- Carries a drone's camera gimbal below the body and houses its controller. Datum: centre of the top face; y aft, z up.
- Top: a quick-release plate on four M3 screws at x = ±9, y = ±13. A connector flange, 17 mm across and 1.5 mm deep, sinks in at the centre, with leads below it.
- Roll motor: 40 mm across, face centre at y = 66.6, z = -107.3, axis pointing forward and 5° down. Four M3 screws on a 22 mm circle; leads pass its 8 mm hollow shaft, and its own leave its face 15 mm from the axis, at x = 15.
- The yoke's rolling cover has a notch that reaches 5.6 mm forward of the motor's face and 46.8° to each side of straight down, between 41.5 and 45 mm diameter. Roll must stop just past 30°.
- Controller board: 38 x 66 mm, upright at y = 115, on a separate cover that closes the rear at y = 117.
- A 3.6 mm aerial points down at y = 111.
- Load: 24 N down at y = -27. Drizzle. 100 a year.

This piece is a structure, a cable duct and a box at once, all hollow and curved. At 100 a year, sintered PA12 makes it without tools.

A 45 mm post drops from the top face. A 43 mm neck leads aft and down from it to a capsule for the board, and a 47 mm barrel points forward to the motor. All are open to each other inside, so leads run from connector to motor under cover. With a 1.5 mm wall, the neck's stress is 24 x 137 / 1,960 mm³ = 1.7 MPa.

The motor bolts to a 3 mm face with a 10 mm centre hole for the through leads and a 6 mm one for the motor's own. A lug 5 mm long below it runs in the cover's notch and stops roll at 33°.

The top screws go into melted-in inserts in 8 mm bosses, and the cover's three into plain pilot holes. The bosses round these three holes are 10 mm across, which sinks them at least 1 mm into the capsule's wall along their whole length. Bosses of 6.4 mm would stand up to 0.8 mm clear of the wall and join it only over about their last millimetre, so a screw could twist them off and the cover could come loose. A blanked, rimmed port sits under the neck.

The part in FreeCAD (millimetres):

```python
"""Strut."""

import math
import FreeCAD as App
import Part
from FreeCAD import Vector

TILT_Y, TILT_Z = -27, 84  # where the gimbal's axes cross; TILT_Z and DAMPER_Z are heights above the ground, where the part's top face lies at SHOE_Z
ROLL_SLOPE = 5  # the roll axis rises to the rear
M3_CLEAR = 3.4
PILOT_22 = 1.7
GLUE_GAP = 0.3  # in sintered sockets
INSERT_D = 4


def sin(angle):
    return math.sin(math.radians(angle))


def cos(angle):
    return math.cos(math.radians(angle))


DAMPER_Z = 206
SHOE_H = 6.5
SHOE_SCREWS = (18, 26)
CONTACT_FLANGE_D = 17
SHOE_Z = DAMPER_Z - SHOE_H
STRUT_WALL = 1.5
POST_D, POST_BOTTOM, POST_CAP_H = 45, -38, 3
NECK_TUBE_D, NECK_TUBE_FROM = 43, (5, -14)
PORT_D, PORT_AT, PORT_DEEP = 18, 28, 2  # a rimmed, blanked port under the neck; along its tube
CAPSULE_Y, CAPSULE_TOP_Z, CAPSULE_TOP_R, CAPSULE_R = 110, -52, 23.5, 27
CAPSULE_Z = TILT_Z + (CAPSULE_Y - TILT_Y) * math.tan(math.radians(ROLL_SLOPE)) - SHOE_Z
BARREL_D, BARREL_WALL = 47, 3
COVER_Y = 117
COVER_SCREWS = [(0, -34), (11, -122), (-11, -122)]
AERIAL_Y = 111
AERIAL_D = 3.6
YOKE_MOUTH_D = 42
GIMBAL_MOTOR_L = 22
GIMBAL_BORE = 8
FACE_PCD = 22
BAR_T = 3
BAR_Y = 69
ROLL_FACE_Y = BAR_Y + BAR_T + GIMBAL_MOTOR_L
ROLL_STOP_W = 10
ROLL_STOP_L = 5


def pillar(d, z0, z1, place=App.Placement()):
    """A round boss at a location."""
    return Part.makeCylinder(d / 2, z1 - z0, Vector(0, 0, z0)).transformed(place.toMatrix())


def polar(r, angle):
    return r * cos(angle), r * sin(angle)


def four(x, y):
    return [(x, -y), (x, y), (-x, y), (-x, -y)]


def grid(size):
    return four(size[0] / 2, size[1] / 2)


def pos(x, y, z=0):
    return App.Placement(Vector(x, y, z), App.Rotation())


def turn_x(angle):
    return App.Placement(Vector(0, 0, 0), App.Rotation(Vector(1, 0, 0), angle))


def facing(origin, way):
    """A location whose z points along way, and x as far up as it can."""
    up = Vector(0, 0, 1)
    return App.Placement(origin, App.Rotation(up, way.cross(up), way, "ZXY"))


FACE_HOLES = [polar(FACE_PCD / 2, a) for a in (45, 135, 225, 315)]
GIMBAL = pos(0, TILT_Y, TILT_Z) * turn_x(ROLL_SLOPE)
ROLL_BASE = GIMBAL * pos(0, ROLL_FACE_Y) * turn_x(90)  # z points forward, through the motor
BARREL = pos(0, 0, -SHOE_Z) * ROLL_BASE
LEAD_HOLE_D, LEAD_R = 6, 15


def half_angle(width):
    """What half a width takes up on the stops' inner radius."""
    return math.degrees(math.asin(width / YOKE_MOUTH_D))


def capsule(wall):
    lean = math.degrees(math.asin((CAPSULE_R - CAPSULE_TOP_R) / (CAPSULE_TOP_Z - CAPSULE_Z)))
    low_r, high_r = CAPSULE_R - wall, CAPSULE_TOP_R - wall

    def low(angle):
        return Vector(low_r * cos(angle), 0, CAPSULE_Z + low_r * sin(angle))

    def high(angle):
        return Vector(high_r * cos(angle), 0, CAPSULE_TOP_Z + high_r * sin(angle))

    crown = 1 if wall else 0  # radius of a flat on top of the room, where the upper cover screw's boss fills it
    bottom = Vector(0, 0, CAPSULE_Z - low_r)
    top_z = CAPSULE_TOP_Z + math.sqrt(high_r ** 2 - crown ** 2)
    top = Vector(0, 0, top_z)
    edges = [
        Part.Arc(bottom, low(-45), low(lean)).toShape(),
        Part.LineSegment(low(lean), high(lean)).toShape(),
        Part.Arc(high(lean), high(45), Vector(crown, 0, top_z)).toShape(),
    ]
    if crown:
        edges.append(Part.LineSegment(Vector(crown, 0, top_z), top).toShape())
    edges.append(Part.LineSegment(top, bottom).toShape())
    body = Part.Face(Part.Wire(edges)).revolve(Vector(0, 0, 0), Vector(0, 0, 1), 360)
    body.rotate(Vector(0, 0, 0), Vector(0, 0, 1), 100)
    body.translate(Vector(0, CAPSULE_Y, 0))
    return body


NECK_START = Vector(0, *NECK_TUBE_FROM)
NECK_RUN = Vector(0, CAPSULE_Y, CAPSULE_TOP_Z) - NECK_START
PORT = facing(NECK_START + NECK_RUN * (PORT_AT / NECK_RUN.Length), NECK_RUN.cross(Vector(1, 0, 0))) * pos(0, 0, NECK_TUBE_D / 2 + 0.3)


def strut_body(wall):
    body = pillar(POST_D - 2 * wall, POST_BOTTOM + wall, 20)
    rim = [e for e in body.Edges if e.CenterOfMass.z < POST_BOTTOM + wall + 0.1]
    body = body.makeFillet(2.5 - wall, rim)
    if not wall:  # a shallow groove round the post, for looks; there is no separate cap
        seam = POST_BOTTOM + POST_CAP_H
        groove = pillar(2 * POST_D, seam, seam + 0.6).cut(pillar(POST_D - 0.8, seam, seam + 0.6))
        body = body.cut(groove)
    body = body.fuse(pillar(NECK_TUBE_D - 2 * wall, -2, NECK_RUN.Length - 3, facing(NECK_START, NECK_RUN)))
    body = body.fuse(capsule(wall))
    body = body.fuse(pillar(BARREL_D - 2 * wall, -36, -BARREL_WALL if wall else 0, BARREL))
    above = Part.makeBox(200, 300, 50, Vector(-100, -100, -wall))
    return body.cut(above).removeSplitter()


shoe_screws = [pos(x, y) for x, y in grid(SHOE_SCREWS)]
cover_screws = [facing(Vector(x, COVER_Y, z), Vector(0, 1, 0)) for x, z in COVER_SCREWS]
aerial = pos(0, AERIAL_Y, CAPSULE_Z - CAPSULE_R)

room = strut_body(STRUT_WALL)
room = room.cut([pillar(8, -9, 0, p) for p in shoe_screws])
room = room.cut([pillar(10, -9, 1, p) for p in cover_screws])  # wide enough to sink into the capsule's wall along their whole length
room = room.cut(pillar(8, 0, 5, aerial))

strut = strut_body(0).cut(room)
strut = strut.fuse(pillar(PORT_D, -PORT_DEEP - STRUT_WALL, 0, PORT)).removeSplitter()
strut = strut.cut(pillar(PORT_D - 2 * STRUT_WALL, -PORT_DEEP, 0, PORT))
strut = strut.cut(Part.makeBox(200, 100, 300, Vector(-100, COVER_Y, -200)))
strut = strut.cut(pillar(CONTACT_FLANGE_D + 1, -3, 0))
strut = strut.cut([pillar(INSERT_D, -7, 0, p) for p in shoe_screws])
strut = strut.cut([pillar(PILOT_22, -8, 0, p) for p in cover_screws])
strut = strut.cut(pillar(AERIAL_D + GLUE_GAP, -1, 6, aerial))
strut = strut.cut(pillar(GIMBAL_BORE + 2, -BARREL_WALL, 0, BARREL))
strut = strut.cut([pillar(M3_CLEAR, -BARREL_WALL, 0, BARREL * pos(x, y)) for x, y in FACE_HOLES])
strut = strut.cut(pillar(LEAD_HOLE_D, -BARREL_WALL, 0, BARREL * pos(LEAD_R, 0)))

inner_r, outer_r = YOKE_MOUTH_D / 2, BARREL_D / 2 - 0.2
start, end = [-90 + s * half_angle(ROLL_STOP_W) for s in (-1, 1)]
inner = [Vector(*polar(inner_r, a), 0) for a in (start, -90, end)]
outer = [Vector(*polar(outer_r, a), 0) for a in (start, -90, end)]
stop_profile = Part.Wire([
    Part.Arc(*outer).toShape(),
    Part.LineSegment(outer[2], inner[2]).toShape(),
    Part.Arc(inner[2], inner[1], inner[0]).toShape(),
    Part.LineSegment(inner[0], outer[0]).toShape(),
])
roll_stop = Part.Face(stop_profile).extrude(Vector(0, 0, ROLL_STOP_L)).transformed(BARREL.toMatrix())
strut = strut.fuse(roll_stop).removeSplitter()

result = strut
Part.show(result)
```
